The flange joins wheel, brake disc and spindle of a driven hub. Depths are measured behind the wheel's mounting face.

- Wheel: four M12 × 1.5 bolts on a 100 mm circle, no centring pilot.
- Spindle: nose 38.045 mm in diameter, from the face to 13 mm deep, pressed in; then a 44 mm collar, to be joined permanently all round from behind.
- Disc: front face at 22.5 mm, bore 76 mm, four M8 screws from behind on a 100 mm circle, midway between the wheel bolts.
- A 64 mm ring turns with the spindle, from 25 mm on.
- Loads: 3 kN up and 1.5 kN sideways at 250 mm radius; 300 N m braking. Skid turns bend the spindle joint to and fro at every turn.
- 200 a year.

The spindle joint suffers most, since it bends at each turn. The flange gives it a 17 mm web with a 38 mm bore for the press fit and a groove 4 mm deep round the collar, so the weld goes deep instead of lying on the surface. The recess behind opens from 58 to 70 mm, which lets the torch in and clears the 64 mm ring.

The wheel face is a disc 128 mm across and 10 mm thick. Behind it a carrier 12.5 mm deep brings the brake disc to its place. The carrier has eight lobes of 9.5 mm radius, one for each tapped hole, with scallops between them to save weight. M12 and M8 threads run through the full 22.5 mm.

A 75.95 mm spigot, 3 mm proud of the seat, centres the disc.

S355 welds well. The part is turned from bar, and lobes and holes are milled. Wheel face, disc seat and spigot keep stock and are trued after welding, so the disc runs true.

The model, in build123d:

```python
"""Wheel flange. The wheel face is z = 0. Wheel face, disc seat and spigot are trued once the spindle is welded in."""

from math import cos, radians, sin, sqrt
from build123d import *

LEAD_IN = 0.5
EDGE = 0.3
RUN_OUT_W, RUN_OUT_DEPTH = 1.5, 0.3  # relief at a shoulder that a sharp bore or a grinding wheel meets
WELD_PLAY = 0.2
FLANGE_D = 128
FLANGE_T = 10
FLANGE_R = 1
CARRIER_T = 12.5
BOLT_CIRCLE = 100
BOLTS = 4
BOLT_D = 12
BOLT_SINK_D = 13.5
DISC_SCREW_D = 8
DISC_SCREW_ANGLE = 45
LOBES, LOBE_R = 2 * BOLTS, 9.5
SCALLOP_R, SPIGOT_D, SPIGOT_T, SPIGOT_PLAY = 14, 76, 3, 0.05
RECESS_D, RECESS_FLOOR_D, WEB_T = 70, 58, 17  # room for the weld behind the flange
HUB_GROOVE = 4
BOSS_D = 38
SPINDLE_COLLAR_D = 44
BOSS_LENGTH, HUB_ROOT_D = WEB_T - HUB_GROOVE, SPINDLE_COLLAR_D + 2 * WELD_PLAY


def polar(radius, angle):
    return radius * cos(radians(angle)), radius * sin(radians(angle))


def broken(corners):
    """A half section from its corners (r, z) or (r, z, chamfer)."""
    points = []
    for before, corner, after in zip(corners[-1:] + corners[:-1], corners, corners[1:] + corners[:1]):
        here = Vector(*corner[:2])
        if len(corner) == 2:
            points.append(here)
        else:
            points += [here + (Vector(*other[:2]) - here).normalized() * corner[2] for other in (before, after)]
    return [(p.X, p.Y) for p in points]


def half_section(corners):
    with BuildSketch(Plane.XZ) as section:
        Polygon(*broken(corners), align=None)
    return section.sketch


def run_out(radius, shoulder):
    """Half section of the relief groove under a shoulder."""
    return half_section([(radius - RUN_OUT_DEPTH, shoulder), (radius + 1, shoulder), (radius + 1, shoulder - RUN_OUT_W), (radius - RUN_OUT_DEPTH, shoulder - RUN_OUT_W)])


def carrier_outline():
    """Eight lobes on the bolt circle, with a scallop between each two."""
    half = radians(180 / LOBES)
    scallop = BOLT_CIRCLE / 2 * cos(half) + sqrt((LOBE_R + SCALLOP_R) ** 2 - (BOLT_CIRCLE / 2 * sin(half)) ** 2)
    lobe = Vector(BOLT_CIRCLE / 2, 0)
    touch = lobe + (Vector(*polar(scallop, 180 / LOBES)) - lobe).normalized() * LOBE_R
    with BuildSketch() as outline:
        with BuildLine():
            for k in range(LOBES):
                turn = lambda p, n=k: Vector(p).rotate(Axis.Z, n * 360 / LOBES)
                ThreePointArc(turn((touch.X, -touch.Y)), turn((BOLT_CIRCLE / 2 + LOBE_R, 0)), turn(touch))
                ThreePointArc(turn(touch), turn(polar(scallop - SCALLOP_R, 180 / LOBES)), turn((touch.X, -touch.Y), k + 1))
        make_face()
    return outline.sketch


seat, spigot = -FLANGE_T - CARRIER_T, (SPIGOT_D - SPIGOT_PLAY) / 2
with BuildPart() as flange:
    revolve(half_section([(BOSS_D / 2, 0, EDGE), (FLANGE_D / 2, 0), (FLANGE_D / 2, -FLANGE_T), (spigot, -FLANGE_T),
                          (spigot, seat - SPIGOT_T, LEAD_IN), (RECESS_D / 2, seat - SPIGOT_T), (RECESS_FLOOR_D / 2, -WEB_T),
                          (HUB_ROOT_D / 2 + HUB_GROOVE, -WEB_T), (HUB_ROOT_D / 2, -BOSS_LENGTH), (BOSS_D / 2, -BOSS_LENGTH, LEAD_IN)]), Axis.Z)
    fillet(flange.edges().filter_by(GeomType.CIRCLE).group_by(SortBy.RADIUS)[-1], FLANGE_R)
    with BuildSketch(Plane.XY.offset(seat)):
        add(carrier_outline())
        Circle(spigot, mode=Mode.SUBTRACT)
    extrude(amount=CARRIER_T)
    revolve(run_out(spigot, seat), Axis.Z, mode=Mode.SUBTRACT)
    with PolarLocations(BOLT_CIRCLE / 2, BOLTS):
        CounterSinkHole(BOLT_D / 2, BOLT_SINK_D / 2, counter_sink_angle=90)
    with PolarLocations(BOLT_CIRCLE / 2, BOLTS, DISC_SCREW_ANGLE):
        Hole(DISC_SCREW_D / 2)

result = flange.part
```
